Each side of a notebook's lid has a slot 42 mm long and 5 high with round ends, and a soft strip is to fill it where fingers hold the lid. The wall is 1.5 mm thick, and a rib 24 mm long stands behind the slot, 2.6 mm in from the outer face. The lid's two halves meet along the slot's long middle line, so the strip can be laid in before they close. It must not be pulled out or pushed in by hand; two per computer make 200,000 a year.

Soft, grippy and lasting under light points to rubber; I take EPDM, pressed in a mould that parts along the strip's middle. The face is 41.9 x 4.9 mm, 0.05 mm smaller than the slot all round, and stands 0.1 mm proud so that fingers feel it.

Because the lid closes round the strip, it needs neither glue nor stretching. A lip 46 mm long, 3 high and 0.9 thick reaches about 2 mm behind the wall at each end and holds against a pull. The body is 2.6 mm deep in all, which brings its back close to the rib, and that takes a push on the middle 24 mm. For the ends that rib is too short: (41.9 - 24) / 2 = 9 mm of strip at each has no rib behind it, and less than 1 N from a fingertip bends such soft rubber in past the 1.5 mm wall. I therefore ask the lid's designer to lengthen the rib from 24 to 42 mm, the slot's full length, at the same distance from the outer face. The strip is drawn to suit that rib; with the short one its ends can be pushed in. The shape is the same either way up, so one part serves both sides.

CAD program (FreeCAD, mm):

```python
"""Side cover, in its place in the lid's right side.

x counts from the lid's middle, so the wall's outer face lies at SIDE; y from the strip's middle; z from the lid's screen side.
"""

import FreeCAD as App
import Part
from FreeCAD import Vector

WIDTH = 298
SIDE = WIDTH / 2
LID_T = 9.5
LID_SEAM = LID_T / 2
STRIP_L = 42
SLOT_H = 5


def slot(x, length, height, reach):
    """A round-ended solid centred on the lid's seam, reaching equally far to both sides of x."""
    x0 = x - reach
    r = height / 2
    y = length / 2 - r
    bottom, top = LID_SEAM - r, LID_SEAM + r
    outline = Part.Wire([
        Part.LineSegment(Vector(x0, -y, bottom), Vector(x0, y, bottom)).toShape(),
        Part.Arc(Vector(x0, y, bottom), Vector(x0, y + r, LID_SEAM), Vector(x0, y, top)).toShape(),
        Part.LineSegment(Vector(x0, y, top), Vector(x0, -y, top)).toShape(),
        Part.Arc(Vector(x0, -y, top), Vector(x0, -y - r, LID_SEAM), Vector(x0, -y, bottom)).toShape(),
    ])
    return Part.Face(outline).extrude(Vector(2 * reach, 0, 0))


cover = slot(SIDE - 1.2, STRIP_L - 0.1, SLOT_H - 0.1, 1.3)
cover = cover.fuse(slot(SIDE - 2.05, STRIP_L + 4, 3, 0.45))  # lips behind the wall

result = cover.removeSplitter()
Part.show(result)
```
